An underwater dredging crawler must carry its identification where a fitter can read it from behind, after years of mud and pressure washing. The place is a flat upright steel flange, 4.8 mm thick, with two M5 threads 96 mm apart on a level line. From that line the flat reaches 14 mm up and 52 mm down; beyond the left thread there are 29 mm to the flange's end. Button-head screws, 9.5 mm across, are used there. Forty are needed a year, and nothing loads the piece but knocks and water jets.

Paint or a sticker would not outlast the washing, so this is a blank of 304 sheet, 1.52 mm thick and laser cut. It measures 114 x 24 mm. Half its height is 12 mm, which stays below the flange's bend 14 mm above the screw line.

The two 5.5 mm holes stand 96 mm apart and give the M5 screws 0.5 mm of play. Each is 9 mm from its end of the plate, so the screw heads lie wholly on the metal. Between the heads about 86 x 24 mm stay free for the text. The corners have a radius of 3 mm, so they don't catch a glove or a hose.

The part in CadQuery (millimetres):

```python
"""Rating plate."""

import cadquery as cq

T2 = 1.52
CLEAR = {3: 3.4, 5: 5.5, 6: 6.6, 8: 9, 10: 11, 12: 13.5, 16: 17.5}
TAG_SCREWS = (-48, 48)


def make_rating_plate():
    return (
        cq.Workplane("XY")
        .rect(114, 24)
        .extrude(T2)
        .edges("|Z")
        .fillet(3)
        .cut(
            cq.Workplane("XY")
            .pushPoints([(x, 0) for x in TAG_SCREWS])
            .circle(CLEAR[5] / 2)
            .extrude(T2)
        )
    )


result = make_rating_plate()
```
